This is the arm-side half of a pump case worn on the upper arm. Take the case's centre on the joint plane as datum, x lengthwise. The front half meets it over 157.6 x 85.6 mm, with screws of 2.9 mm at (±73, ±26) entering from the back; end caps set the depth at 21.9 mm. Each cap has two 3 mm pins, on the joint at y = ±16, and a hose plug snaps into a 7.8 mm hole on the joint in the end wall at x = -78.8. A 125 g pump lies along x, 3.6 mm below the joint: a 29 mm square head from x = -22.5 to 7.5, then a 27.7 mm motor to 40.5, wrapped in 1.5 mm foam and clamped at (16, ±20.5). A cell of 18.8 x 69 mm lies across at x = 57.2, 5 mm below the joint. Valves and an air fitting screw down at (-29, ±15.7), (-48, 7.5) and (-71, ±9), on lugs whose undersides lie 0.75 mm below the joint; these and the pump's clamp take 2.2 mm screws. An 84 x 3 mm strap, 87.4 x 3.4 mm over its bound edges, must anchor at both sides. It has to survive a 1 m drop and shed the motor's heat away from the arm; 20,000 a year.

In a 1 m fall the pump brings 0.125 x 9.81 x 1 = 1.2 J, so many of this shell's ribs are there to catch it. Two cradles, 1.3 mm thick and running from wall to wall, carry the motor in its foam. A third stands 0.8 mm clear of the head and meets it only in a knock. Ribs along the floor stop the head at its port end. At the other end it meets the first cradle, which more ribs back up, and a bulkhead keeps the motor from the cell.

Moulded ABS with 2.4 mm walls takes all this in one piece. A lip 1.1 mm thick and 1.5 mm high locates the front half. The screws sit in deep wells, with 2.4 mm of plastic under each head.

For the strap, a channel 88 x 3.6 mm runs up from the back on each side. The wall left outside it is a bar, and the strap turns round its top. The bar's inner edge is rounded over the full 88 mm, as a round of 85 mm would leave square corners under the strap's bindings, which reach 87.4 mm. The outer edge has a radius of 0.8 mm; left square, it would chafe the strap.

Ten vent slots, 8 x 1.6 mm, lie 28.5 mm off the centre line, where the arm curves away from the back. They still face the arm, but beyond the strap and over 50 mm from the motor. Sixteen more beside the motor, at x = 6 to 41, would open under the strap, which would hold their warm air against the skin. So the motor's warm air has eight notches instead, in the side walls beyond the strap, at x = ±57 and ±69 on each side. Each is 8 mm long and 3 mm deep from the joint, and cuts the lip above it too, so the mould needs no slides. Their 8 x 8 x 3 = 192 mm² nearly equal the sixteen slots' 196 mm², and they leave no slender tongues of wall to snap in a fall. Two of them open on the cell's ends, so the cell's wrap must cover both. The motor also lies only 2 mm off the floor and warms the back through it. So the back must still be measured on the arm through an hour's run, and must stay below 43 °C.

CAD program (build123d, mm):

```python
"""Rear shell."""

import functools
import math
from build123d import *

DRAFT = 1
FINE_DRAFT = 0.6
SHUT_DRAFT = 3.5  # where steel shuts on steel
FOOT = (Align.CENTER, Align.CENTER, Align.MIN)
HEAD = (Align.CENTER, Align.CENTER, Align.MAX)
CASE_L, CASE_W, CASE_H, CASE_R, CASE_WALL, CAP_T = 162, 85.6, 43.8, 16, 2.4, 2.2
CASE_OVAL = 1  # its long edges are rounded so much further across than down
END_X, FLOOR = CASE_L / 2 - CAP_T, CASE_H / 2 - CASE_WALL
LIP_H, LIP_PLAY, RIB_T = 1.5, 0.2, 1.3
CASE_SCREWS = [(sx * 73, sy * 26) for sx in (-1, 1) for sy in (-1, 1)]
CAP_PIN_Y, CAP_PIN_D = 16, 3
BAND_W = 84
BAND_T = 3
BAND_SLOT = 88
SLOT_H = 4.4
CHANNEL_Y = 37.6
CHANNEL_W = 3.6
CHANNEL_WALL = 1.5
BAR_Y = CHANNEL_Y + 1.5 * BAND_T
BAR_Z = -SLOT_H / 2 - BAND_T
BAR_R = 0.8  # of each bar's outer edge, which would chafe the band if square
VENTS, VENT = [(x, sy * 28.5) for x in range(-64, -47, 4) for sy in (-1, 1)], (8, 1.6)  # in the back, clear of the arm and the band
NOTCHES, NOTCH = [(x, sy * (CASE_W - CASE_WALL) / 2) for x in (-69, -57, 57, 69) for sy in (-1, 1)], (8, 3)  # in the side walls, for the motor's warm air: length, depth from the joint
BOARD_Z = 13.6
BOARD_T = 1.6
BOARD_TONGUE = (79.6, 15)
USB_MOUTH, USB_Z = (9.4, 3.7, 0.8), BOARD_Z + BOARD_T + 1.65  # takes a USB Type-C receptacle, 8.94 x 3.2 over its shell
PUMP_X = -22.5
PUMP_Z = -3.6
PUMP_HEAD = 29
PUMP_HEAD_L = 30
PUMP_HEAD_R = 5
MOTOR_D = 27.7
MOTOR_L = 33
CELL_X, CELL_Z, CELL_D, CELL_L = 57.2, -5, 18.8, 69  # an 18650 cell with its protection
FOAM_T = 1.5
FOAM_SQUEEZE = 0.4
PUMP_FOAM_W = 16
CLAMP_X = 16
CLAMP_EAR = 20.5
KEEL_Y, STOP_Y, STOP_L = (-12, -9, 9, 12), (-6, 0, 6), 14  # ribs along the floor take a drop from both ends of the pump's head
CRADLE_DROPS, HEAD_CRADLE_X, HEAD_PLAY = (3, 6), -11, 0.8  # the cradles' tops under the pump's axis; the head meets its own only at a knock
SOLENOID_X = -41
SOLENOID_Y = 26
SOLENOID_D = 13
COIL = (20, 14, 13)
SOLENOID_LUG = (12, 10.3)
CROSS_X = -62.5
CROSS_LUG = (-71, 9)
LUG_T = 1.5
LATCH_BORE = 7.8
FILTER_X = SOLENOID_X + SOLENOID_D / 2 + COIL[0]
FILTER_L = 11
DUMP_X = CROSS_X + 8
DUMP_LUG = (6.5, 7.5)
SMALL_SCREW, CASE_SCREW = (2.2, 6.5, 4.2, 1.8), (2.9, 9.5, 5.5, 2.4)  # thread, length, head, its height
PILOT = 0.84  # at the mouth of a cored hole, over the screw's diameter


def lean(height, angle=DRAFT):
    return height * math.tan(math.radians(angle))


def case_section(inset, side, height, radius):
    half, down = CASE_W / 2 - inset - lean(height - radius), side * (height - radius)
    with BuildSketch(mode=Mode.PRIVATE) as section:
        with BuildLine():
            edge = EllipticalCenterArc((half - radius - CASE_OVAL, down), radius + CASE_OVAL, radius, start_angle=0, arc_size=90 * side)
            ends = edge.vertices().sort_by(Axis.X)
            Polyline(ends[0], (0, side * height), (0, 0), (CASE_W / 2 - inset, 0), ends[1])
        make_face()
        mirror(about=Plane.YZ)
    return section.sketch


@functools.cache
def half_case(inset, side=1, height=None, radius=None):
    """The front (1) or rear (-1) half of the case as a solid, so far inside its skin."""
    height, half = height or CASE_H / 2 - inset, END_X - inset
    with BuildPart(mode=Mode.PRIVATE) as case:
        with BuildSketch(Plane.YZ):
            add(case_section(inset, side, height, radius or CASE_R - inset))
        extrude(amount=CASE_L, both=True)
        with BuildSketch(Plane.XZ):
            Polygon(*[(-half, 0), (half, 0), (half - lean(height + 1), side * (height + 1)), (lean(height + 1) - half, side * (height + 1))][::side], align=None)
        extrude(amount=CASE_W, both=True, mode=Mode.INTERSECT)
    return case.part


def stand(plan, tip, side):
    """A drafted rib or boss of that plan, from its tip's height to the wall of the front (1) or rear (-1) shell."""
    with BuildPart(mode=Mode.PRIVATE) as rib:
        for face in plan.faces():
            extrude(face.moved(Pos(0, 0, tip)), CASE_H / 2 - side * tip, dir=(0, 0, side), taper=-FINE_DRAFT)
        add(half_case(CASE_WALL - 0.3, side), mode=Mode.INTERSECT)
    return rib.part


def plan_of(places, length, width=None):
    """Rectangles, or circles if no width is given, at those places."""
    with BuildSketch(mode=Mode.PRIVATE) as plan:
        with Locations(places):
            Rectangle(length, width) if width else Circle(length / 2)
    return plan.sketch


def corner_posts(d):
    with BuildSketch(mode=Mode.PRIVATE) as plan:
        for x, y in CASE_SCREWS:
            with Locations((x + math.copysign(5, x), y)):
                SlotCenterToCenter(10, d)
    return plan.sketch


def pilots(places, mouth, floor, screw):
    with BuildSketch(Plane.XY.offset(mouth)) as holes:
        with Locations(places):
            Circle(PILOT * screw[0] / 2)
    extrude(holes.sketch, abs(floor - mouth), dir=(0, 0, math.copysign(1, floor - mouth)), taper=FINE_DRAFT, mode=Mode.SUBTRACT)


@functools.cache
def joint_openings(side):
    """What passes through the walls at the shells' joint: the band, the caps' pins, the hose plug and the charging socket."""
    with BuildPart(mode=Mode.PRIVATE) as ways:
        for way in (-1, 1):
            with BuildSketch(Plane.XZ.offset(way * CASE_W / 2)):
                SlotOverall(BAND_SLOT, SLOT_H)
            extrude(amount=CASE_W / 2 - CHANNEL_Y, both=True)
            with BuildSketch(Plane.YZ.offset(way * END_X)):
                with GridLocations(2 * CAP_PIN_Y, 0, 2, 1):
                    Circle(CAP_PIN_D / 2 + 0.1)
                if way < 0:
                    Circle(LATCH_BORE / 2)
                elif side > 0:
                    Trapezoid(BOARD_TONGUE[1] + 3.2, USB_Z + USB_MOUTH[1] / 2, 90 - SHUT_DRAFT, align=(Align.CENTER, Align.MIN))
            extrude(amount=CASE_WALL + 0.6, both=True)
    return ways.part


def joint_ring(inset, height, mode):
    with BuildSketch() as ring:
        Rectangle(2 * (END_X - inset), CASE_W - 2 * inset)
        Rectangle(2 * (END_X - CASE_WALL), CASE_W - 2 * CASE_WALL, mode=Mode.SUBTRACT if mode == Mode.ADD else Mode.ADD)
    extrude(ring.sketch, height, mode=mode)


@functools.cache
def band_channels():
    """They run from the back up to the band's bars."""
    with BuildPart(mode=Mode.PRIVATE) as channels:
        with BuildSketch():
            with GridLocations(0, 2 * CHANNEL_Y, 1, 2):
                Rectangle(BAND_SLOT, CHANNEL_W)
        extrude(amount=-CASE_H / 2, taper=-FINE_DRAFT)
    return channels.part


def bar_edges():
    """What is taken off the top of each bar, for the band to turn round it."""
    shift, reach = CASE_W / 2 - lean(SLOT_H / 2) - BAR_R - BAR_Y, BAND_T - BAR_R
    rise = math.sqrt(reach**2 - shift**2)
    turn = math.degrees(math.atan2(rise, shift))  # where the wide inner round runs into the outer one
    with BuildPart(mode=Mode.PRIVATE) as edges:
        with BuildSketch(Plane.YZ):
            with BuildLine():
                wide = CenterArc((BAR_Y, BAR_Z), BAND_T, turn, 165 - turn)
                outer = CenterArc((BAR_Y + shift, BAR_Z + rise), BAR_R, 0, turn)
                Polyline(wide @ 1, ((wide @ 1).X, 0), (CASE_W / 2 + 1, 0), (CASE_W / 2 + 1, (outer @ 0).Y), outer @ 0)
            make_face()
            mirror(about=Plane.YZ)
        extrude(amount=BAND_SLOT / 2 + 0.1, both=True)  # past the slot's round ends, for the band's bindings
    return edges.part


def cell_room():
    return Pos(CELL_X, 0, CELL_Z) * Cylinder(CELL_D / 2 + FOAM_T - FOAM_SQUEEZE, CELL_L + 0.4, rotation=(90, 0, 0), mode=Mode.PRIVATE)


def screw_wells():
    with BuildPart(mode=Mode.PRIVATE) as wells:
        with Locations([(x, y, -CASE_WALL) for x, y in CASE_SCREWS]):
            Cone(CASE_SCREW[2] / 2 + 0.25 + lean(FLOOR, FINE_DRAFT), CASE_SCREW[2] / 2 + 0.25, FLOOR, align=HEAD)
    return wells.part


def lug_places():
    """The screws of the solenoids, the vent valve and the air cross."""
    return ([(SOLENOID_X + SOLENOID_LUG[0], sy * (SOLENOID_Y - SOLENOID_LUG[1])) for sy in (1, -1)] + [(DUMP_X + DUMP_LUG[0], DUMP_LUG[1])]
            + [(CROSS_LUG[0], sy * CROSS_LUG[1]) for sy in (1, -1)])


def head_room():
    side = PUMP_HEAD + 2 * HEAD_PLAY
    with BuildPart(mode=Mode.PRIVATE) as room:
        with BuildSketch(Plane.YZ.offset(PUMP_X)) as section:
            with Locations((0, PUMP_Z)):
                Trapezoid(side + 2 * lean(side, FINE_DRAFT), side, 90 - FINE_DRAFT, rotation=180)
            fillet(section.vertices(), PUMP_HEAD_R + HEAD_PLAY)
        extrude(amount=PUMP_HEAD_L)
    return room.part


ears, bulkhead = [(CLAMP_X, sy * CLAMP_EAR) for sy in (-1, 1)], (BAND_SLOT + CHANNEL_WALL) / 2
cradles, inner = [CLAMP_X + k * (PUMP_FOAM_W - 1) / 2 for k in (-1, 1)], CHANNEL_Y - CHANNEL_W / 2 - CHANNEL_WALL
with BuildPart() as shell:
    add(half_case(0, -1))
    add(half_case(CASE_WALL, -1), mode=Mode.SUBTRACT)
    joint_ring((CASE_WALL + LIP_PLAY) / 2, LIP_H, Mode.ADD)
    add(stand(corner_posts(8.8), 0, -1))
    add(stand(plan_of([(0, sy * (inner + 5)) for sy in (-1, 1)], BAND_SLOT + 2 * CHANNEL_WALL, 10), 0, -1))  # bars and walls of the band's channels
    add(stand(plan_of([(HEAD_CRADLE_X, 0)], RIB_T, 2 * inner + 1), PUMP_Z - CRADLE_DROPS[0], -1) - head_room())  # the pump's cradles run from wall to wall
    with BuildPart():  # two for its motor; its head bears on the first, and the keels back that up
        for x, drop in zip(cradles, CRADLE_DROPS):
            add(stand(plan_of([(x, 0)], RIB_T, 2 * inner + 1), PUMP_Z - drop, -1))
        add(stand(plan_of([((cradles[0] + bulkhead) / 2, y) for y in KEEL_Y], bulkhead - cradles[0], RIB_T), PUMP_Z - 7, -1))
        with Locations((cradles[0] - RIB_T, 0, PUMP_Z)):
            Cylinder(MOTOR_D / 2 + FOAM_T - FOAM_SQUEEZE, 2 * MOTOR_L, rotation=(0, 90, 0), align=FOOT, mode=Mode.SUBTRACT)
    add(stand(plan_of([(PUMP_X - 0.4 - STOP_L / 2, y) for y in STOP_Y], STOP_L, RIB_T), PUMP_Z - 6, -1))
    add(stand(plan_of([(bulkhead, 0)], RIB_T, 2 * inner + 1), 2, -1))  # a bulkhead between the motor and the cell
    add(stand(plan_of([(CELL_X - 0.5, sy * 17) for sy in (-1, 1)], CELL_D + 4.5, RIB_T), CELL_Z - 4, -1) - cell_room())
    add(stand(plan_of([(CELL_X, sy * (CELL_L / 2 + 4.3)) for sy in (-1, 1)], RIB_T, 8), CELL_Z + 2, -1))
    add(stand(plan_of([(SOLENOID_X + x, sy * SOLENOID_Y) for x in (8.5, 23) for sy in (-1, 1)], RIB_T, COIL[1] - 4), -COIL[2] / 2, -1))
    add(stand(plan_of([(FILTER_X + FILTER_L + 2.3, SOLENOID_Y)], 4, RIB_T), 0, -1))  # an end stop for the filter
    add(stand(plan_of(ears, 4.6), PUMP_Z, -1))
    add(stand(plan_of(lug_places(), 4.4), -LUG_T / 2, -1))
    add(stand(plan_of([(x - 4, y) for x, y in lug_places()[-2:]], 6, RIB_T), -LUG_T, -1))  # the cross's posts are tied to the end wall
    add([band_channels(), bar_edges(), joint_openings(-1)], mode=Mode.SUBTRACT)
    for x, length, y, width in ((0, BAND_SLOT + 4 * CHANNEL_WALL, 0, CASE_W), (0, CASE_L, 0, 2 * CAP_PIN_Y + CAP_PIN_D + 0.2)):  # no lip at the openings
        with BuildPart(mode=Mode.SUBTRACT):
            with Locations((x, y)):
                Box(length, width, LIP_H, align=FOOT)
            Box(2 * (END_X - CASE_WALL) - 0.2, CASE_W - 2 * CASE_WALL - 0.2, LIP_H, align=FOOT, mode=Mode.SUBTRACT)
    add(screw_wells(), mode=Mode.SUBTRACT)
    with Locations(CASE_SCREWS):
        Cylinder(CASE_SCREW[0] / 2 + 0.2, CASE_WALL, align=HEAD, mode=Mode.SUBTRACT)
    with BuildSketch(Plane.XY.offset(CASE_WALL - FLOOR)):
        with Locations(VENTS):
            SlotOverall(*VENT, rotation=90)
    extrude(amount=-2 * CASE_WALL, mode=Mode.SUBTRACT)
    with BuildSketch(Plane.XY.offset(-NOTCH[1])):  # open to the top, through the lip, so that the mould needs no slides
        with Locations(NOTCHES):
            Rectangle(NOTCH[0], CASE_WALL + 0.8)
    extrude(amount=NOTCH[1] + 2 * LIP_H, taper=-FINE_DRAFT, mode=Mode.SUBTRACT)
    pilots(ears, PUMP_Z, 1 - FLOOR, SMALL_SCREW)
    pilots(lug_places(), -LUG_T / 2, 2 - FLOOR, SMALL_SCREW)

result = shell.part
```
